A toy cart rides on toothed wheels along two rails. This is its bottom plate. It holds the side walls apart and, hanging between the rails, keeps the cart from wandering sideways.

From the cart's middle and the table:
- Rails: 30 mm clear between them, tops at 10.8 mm. Track fittings between them reach 6.9 mm.
- Walls: plywood 2.8 to 3.2 mm thick, inner faces 18 mm apart, lower edges at 11 mm resting on this plate. Tabs 5 mm long at x = ±13.7 point down to 7.3 mm, each with a springy nib 0.15 mm proud on the end nearer the middle.
- A gear 14 mm across and 2 mm wide, on the centreline at x = 14, height 14.5 mm, with 0.4 mm side play. It is slid in from the +x end after the frame is closed.

A push on the cart goes through the walls, not this plate. It is assembled dry by children. 20,000 a year.

The rails give the width: 28 mm leaves 1 mm each side, enough to run free and still guide. Cut from 3 mm plywood, the plate spans 8 to 11 mm above the table, so all but its top 0.2 mm faces the rails, and its underside clears the track fittings by 1.1 mm.

The gear reaches down to 7.5 mm, right through the plate. A closed window would stop it sliding in, so the slot is open at the +x end. It starts at x = 7, about 0.9 mm ahead of the teeth, and is 3.8 mm wide, which leaves 0.5 mm after side play.

Four slots of 5.1 x 3.3 mm take the wall tabs. The small play lets the nibs grip, and a crushable point in each slot takes up the variation in plywood thickness. It stands 0.6 mm high and leaves 2.7 mm, so it bears on a 2.8 mm wall by 0.1 mm and is crushed 0.5 mm by a 3.2 mm one. A point 0.35 mm high would leave 2.95 mm, and a 2.8 mm wall 0.15 mm loose. Everything is a flat outline, so the laser cuts it complete. The plate is 39 mm long with 2 mm corners.

CAD program (build123d, mm):

```python
"""Floor. x runs from the cart's middle; z = 0 is the underside, 8 mm above the table."""

from build123d import *

PLY = 3
CART_LENGTH, CART_WIDTH = 39, 24
FLOOR_WIDTH = 28
PLATE_CORNER = 2
TAB_PLAY = 0.1
SLOT_WIDTH = 3.3  # takes plywood of 2.8 to 3.2
CRUSH, CRUSH_LENGTH = 0.6, 0.6  # a point in each slot leaves 2.7, holds even the thinnest side plate to the slot's inner edge, and gives way to thick plywood
FLOOR_TAB_X = 13.7
FLOOR_TAB = 5
GEAR_SLOT, GEAR_SLOT_X = 3.8, 7


def tab_slots(xs, tab):
    """The slots for both side plates' tabs. Their inner edges lie in line with the plates' inner faces."""
    inner = CART_WIDTH / 2 - PLY
    with BuildSketch(mode=Mode.PRIVATE) as slots:
        with Locations([(x, inner) for x in xs]):
            Rectangle(tab + TAB_PLAY, SLOT_WIDTH, align=(Align.CENTER, Align.MIN))
        with Locations([(x, inner + SLOT_WIDTH) for x in xs]):
            Polygon((-CRUSH_LENGTH / 2, 0), (0, -CRUSH), (CRUSH_LENGTH / 2, 0), align=None, mode=Mode.SUBTRACT)
        mirror(about=Plane.XZ)
    return slots.sketch


with BuildPart() as floor:
    with BuildSketch():
        RectangleRounded(CART_LENGTH, FLOOR_WIDTH, PLATE_CORNER)
        add(tab_slots([-FLOOR_TAB_X, FLOOR_TAB_X], FLOOR_TAB), mode=Mode.SUBTRACT)
        with Locations((GEAR_SLOT_X, 0)):
            Rectangle(CART_LENGTH / 2, GEAR_SLOT, align=(Align.MIN, Align.CENTER), mode=Mode.SUBTRACT)
    extrude(amount=PLY)

result = floor.part
```
